A three-wheeled classroom robot rests its tail on a small trailing wheel. This part links that wheel to a vertical swivel.

Datum: the swivel axis, with heights above the floor.
- Swivel: a 5 mm steel sleeve between two 13 mm hexagon flanges, 4.2 mm apart. The upper flange's face is at 8.4 mm. The part is bedded there in epoxy.
- Wheel axle: 2.5 mm steel rod, 41 mm behind and 5.5 mm up, held fast in this part.
- The wheel is 11 mm across and 4.6 mm wide and runs on the centre line. Its washer needs a face 3 mm to one side.
- A fixed 3 mm pin, 9.5 mm ahead of the swivel, must stop the swing at 90° each way.
- Deck underside: 10 mm. Steps in the floor: 1 mm.
- Load: 10 N upward at the wheel.

The outline is flat and the load small, so I rout the arm from 6 mm plywood, with the face grain along the bar. No tool has to be paid for.

The bar is 6 × 6 mm and runs to one side, from 3 to 9 mm off centre, so the wheel stays on the centre line. Its underside is 2.4 mm above the floor. A 2.55 mm cross hole takes the axle with room for glue.

The flanges leave 4 mm for the eye and 0.2 mm for epoxy. The eye is thinned from below, and a ramp leads down to the full bar, so the thickness changes gradually. Where the ramp begins, the section is about 21 × 4 mm, and 10 N at 33 mm gives 6 MPa.

Two horns spread to 24 mm across. Their front faces lie 1.5 mm behind the swivel axis, the pin's own radius, so each meets the pin at exactly 90°.

The part in build123d (millimetres):

```python
"""Trailing arm.

The origin lies on the swivel axis at the bar's underside, 2.4 mm above the floor; +Y points to the rear.
"""

import math
from build123d import *

TAIL_D = 11
TAIL_Y = 123
ARM_SIDE, ARM_END, ARM_X, ARM_Z = 6, 5.5, 6, 2.4  # the arm stands aside so that its wheel runs on the centre line
TAIL_HOLE_D = 2.55
PIVOT_Y = 82
EYE_R, EYE_T, EYE_W, EYE_BLEND = 7, 4, 24, 1.7  # the eye is thinned from below, so that the lower flange sits higher above the floor
HORN_L, NECK_START, RAMP_START, RAMP_END = 4, 16, 8, 24
PIVOT_HOLE_D = 5.1
STOP_D = 3
TRAIL = TAIL_Y - PIVOT_Y


def arm_outline():
    """The bar, and at its front the eye with a horn on each side; the origin is the pivot."""
    horn, inner, outer, end = STOP_D / 2, ARM_X - ARM_SIDE / 2, ARM_X + ARM_SIDE / 2, TRAIL + ARM_END
    with BuildSketch() as outline:
        Polygon((-EYE_W / 2, horn), (EYE_W / 2, horn), (EYE_W / 2, horn + HORN_L), (outer, NECK_START), (outer, end), (inner, end),
                (inner, RAMP_END), (-EYE_W / 2, horn + HORN_L), align=None)
        Circle(EYE_R)
        fillet(outline.vertices().filter_by(lambda v: abs(math.hypot(v.X, v.Y) - EYE_R) < 0.01 and abs(v.Y - horn) < 0.01), EYE_BLEND)
        fillet([outline.vertices().sort_by_distance(corner)[0] for corner in ((outer, NECK_START), (inner, RAMP_END))], EYE_R)
    return outline.sketch


eye = ARM_SIDE - EYE_T
with BuildPart() as arm:
    extrude(arm_outline(), ARM_SIDE, dir=(0, 0, 1))
    # The eye's raised underside, and the ramp down to the bar
    with BuildSketch(Plane.YZ):
        Polygon((-EYE_R, 0), (RAMP_END, 0), (RAMP_START, eye), (-EYE_R, eye), align=None)
    extrude(amount=EYE_W, both=True, mode=Mode.SUBTRACT)
    Hole(PIVOT_HOLE_D / 2)
    with Locations(Plane.YZ):
        with Locations((TRAIL, TAIL_D / 2 - ARM_Z)):
            Hole(TAIL_HOLE_D / 2)

result = arm.part
```
